Carries a welding torch and slides in a clamp to set its height. Distances are in mm from the top end or the foot.

- Guide: bore 20. Travel 150.
- A dog-point screw in the guide, point 4 across, ends 8.2 from the axis. It stands 156 below the top end with the post raised and 6 below it with the post lowered; it must guide the post and stop it.
- Opposite, at the same height, a 90° cone-point screw locks the post, which must then not turn.
- A nut, M14 × 1 and 14 long, enters the top; its M8 screw runs down inside.
- The foot is pressed into a plastic holder: seat 19.88, 40 deep, mouth 20.5 for the first 14. A 4 mm dowel crosses the mouth 29 above the foot, 10 from the axis on the dog screw's side.
- An M8 stud crosses 15 above the foot, square to both screws.
- Bending: 16 N m. Outdoors.
- Yearly: 40.

I start from 304 tube, 22 outside with a 5 mm wall: it doesn't rust, and the M8 screw fits inside. Tube drawn to 20 can be 0.1 under size and would not clean up. It is sawn to 276, turned to 20.2, milled, threaded at the top, then ground to 19.94. That gives 0.06 play in the guide and 0.06 press in the holder. The bending stress is 16 000 / 676 = 24 MPa in the plain tube and would stay below 60 even across the stud hole, so strength is no issue.

A keyway 4.1 wide and 2 deep takes the dog point, and its closed ends stop the travel. On the other side a vee 1.5 deep runs the full length. The cone point seats in it at any height and keeps the locked post from turning.

At the foot, a flat 7.9 from the axis passes the dowel with 0.1 to spare. It lines up the 8.5 stud hole before the press fit begins, when the post can still be turned. A taper of 0.4 over 1.5 leads the foot in.

The model, in build123d:

```python
"""Post."""

from collections import namedtuple
from build123d import *

FRONT = (0, -1, 0)
DOWN = (0, 0, -1)
Holes = namedtuple("Holes", "spots way d depth through tap thread pitch sink reamed", defaults=(True, 0, 0, 0, 0, False))


def plain(spots, way, d, thick):
    return Holes(spots, way, d, thick)


LIFT_DOWN, LIFT_UP = 120, 30  # travel from the position in which the dog screw stands 126 below the top end
POST_D, POST_PLAY, POST_WALL, POST_L, POST_TOP = 20, 0.06, 4, 276, 104
GUIDE_SCREW_Z = -22
KEYWAY_W = 4.1
KEYWAY_DEPTH = 2
VEE_DEPTH = 1.5
NUT_SEAT = 14
NUT_PITCH = 1
NUT_L = 14
POST_SINK = 15
POST_LEAD_IN = (0.4, 1.5)
POST_KEY_D = 4
POST_KEY_X = 10
POST_FLAT_L = 33
POST_FLAT = POST_KEY_X - POST_KEY_D / 2 - 0.1
STUD_HOLE = 8.5
KEYWAY_Z = (GUIDE_SCREW_Z - POST_TOP - LIFT_UP, GUIDE_SCREW_Z - POST_TOP + LIFT_DOWN)
POST_HOLES = {"seat": Holes([(0, 0, 0)], DOWN, NUT_SEAT - NUT_PITCH, NUT_L + 5, False, NUT_SEAT, NUT_L + 2, NUT_PITCH),
              "stud": plain([(0, POST_D / 2, POST_SINK - POST_L)], FRONT, STUD_HOLE, POST_D)}
ON = (Align.CENTER, Align.CENTER, Align.MIN)
UNDER = (Align.CENTER, Align.CENTER, Align.MAX)


def facing(at, way, along=None):
    """A place whose z points the given way."""
    return Plane(Vector(at), x_dir=along, z_dir=way).location


def drill(patterns):
    """Cuts hole patterns into the part that is being built."""
    for h in patterns.values():
        with Locations([facing(spot, h.way) for spot in h.spots]):
            if h.tap:
                Cylinder(h.tap / 2, h.thread, align=ON, mode=Mode.SUBTRACT)
            if h.depth > h.thread:
                Cylinder(h.d / 2, h.depth, align=ON, mode=Mode.SUBTRACT)
            if h.sink:
                Cone(h.sink / 2, 0, h.sink / 2, align=ON, mode=Mode.SUBTRACT)
            if not h.through:
                with Locations((0, 0, h.depth)):
                    Cone(h.d / 2, 0, 0.3 * h.d, align=ON, mode=Mode.SUBTRACT)


def outline(corners, radius=0):
    """A polygon whose corners are (x, y) or (x, y, radius)."""
    if sum(a[0] * b[1] - a[1] * b[0] for a, b in zip(corners, [*corners[1:], corners[0]])) < 0:
        corners = corners[::-1]
    with BuildSketch() as shape:
        Polygon(*(c[:2] for c in corners), align=None)
        for c in corners:
            if r := c[2] if len(c) > 2 else radius:
                fillet(shape.vertices().sort_by_distance((c[0], c[1], 0))[0], r)
    return shape.sketch


def keyway():
    with BuildSketch() as slot:  # its ends stop the lift
        with Locations((0, sum(KEYWAY_Z) / 2)):
            SlotCenterToCenter(LIFT_UP + LIFT_DOWN, KEYWAY_W, rotation=90)
    return slot.sketch


with BuildPart() as post:
    Cylinder((POST_D - POST_PLAY) / 2, POST_L, align=UNDER, rotation=(0, 0, 45))
    foot = post.faces().sort_by(Axis.Z)[0]
    chamfer(foot.edges(), *POST_LEAD_IN, reference=foot)
    with Locations((POST_FLAT, 0, -POST_L)):
        Box(POST_D, POST_D, POST_FLAT_L, align=(Align.MIN, Align.CENTER, Align.MIN), mode=Mode.SUBTRACT)
    Hole(POST_D / 2 - POST_WALL)
    extrude(Plane.YZ.offset(POST_D / 2) * keyway(), -KEYWAY_DEPTH, mode=Mode.SUBTRACT)
    extrude(outline([(VEE_DEPTH - POST_D / 2, 0), (-POST_D / 2, VEE_DEPTH), (-POST_D / 2, -VEE_DEPTH)]), -POST_L, mode=Mode.SUBTRACT)
    drill(POST_HOLES)

result = post.part
```
